A gripper on a press-transfer frame sits at the end of a straight arm, which a clamp holds by friction. The arm slides in the clamp to suit different panels. Datum: the gripper adapter's shoulder, where the arm's end butts.

1. Adapter: a 14.96 mm spigot, 30 long, enters the arm. A 3 mm cross pin, 18 long, passes through both, 10 mm from the shoulder.
2. Clamp: a round seat, 19 F7 and 40 mm long. Its near face is set anywhere from 5 to 150 mm from the shoulder, and the seat must stay filled.
3. Load at 3 g: 37 N from the panel, 137 mm ahead of the shoulder, and 18 N from the gripper, 66 mm ahead.
4. Low mass matters, as the arm is swung with every press stroke.
5. Oily air, 10 to 50 °C. 400 a year.

With the clamp at 150 mm and its 40 mm seat filled, the arm must be at least 190 long; I cut it to 194. Precision-drawn 6061 tube, 19 h9 with a 2.5 mm wall, slides in the seat as it comes, so the outside needs only anodising.

At the far setting the loads give about 14.5 Nm at the clamp's face. Over a section modulus of 475 mm³ that is some 31 MPa, so a steel tube would only add mass.

One end is bored to 15 H7, 31 mm deep, so the 30 mm spigot never bottoms and the shoulder seats on the tube's end. That leaves 2 mm of wall where the moment is only about 8 Nm. The 3 mm pin hole runs right through, with a small lead-in on the side where the pin enters. Both ends are chamfered 0.5 on the outside, so the free one enters the clamp without scoring it.

The model, in CadQuery:

```python
"""Long arm."""

import cadquery as cq

LEAD, SMALL_LEAD = 0.5, 0.3  # lead-in chamfers
REAMING = 0.2
ARM_D, ARM_WALL = 19, 2.5
LONG_ARM_L = 194
SPIGOT_D, SPIGOT_L = 15, 30  # a slip fit with retaining compound: the pin clocks it before that sets
SPRING_PIN_D = 3
SPRING_PIN_AT = 10


def tube(d, wall, length):
    return (
        cq.Workplane("XY")
        .circle(d / 2)
        .circle(d / 2 - wall)
        .extrude(length)
        .edges(cq.selectors.RadiusNthSelector(-1))
        .chamfer(LEAD)
    )


length = LONG_ARM_L

blank = tube(ARM_D, ARM_WALL, length)

# the adapter's seat, H7
part = (
    blank
    .cut(cq.Workplane("XY").circle(SPIGOT_D / 2).extrude(SPIGOT_L + 1))
    .cut(cq.Workplane("XY").circle((SPIGOT_D - REAMING) / 2).extrude(SPIGOT_L + 2))
    .faces("<Z")
    .edges(cq.selectors.RadiusNthSelector(0))
    .chamfer(LEAD)
)

result = (
    part
    .copyWorkplane(cq.Workplane("ZX", origin=(0, ARM_D / 2, SPRING_PIN_AT)))
    .cskHole(SPRING_PIN_D, SPRING_PIN_D + 2 * SMALL_LEAD, 90)
)
```
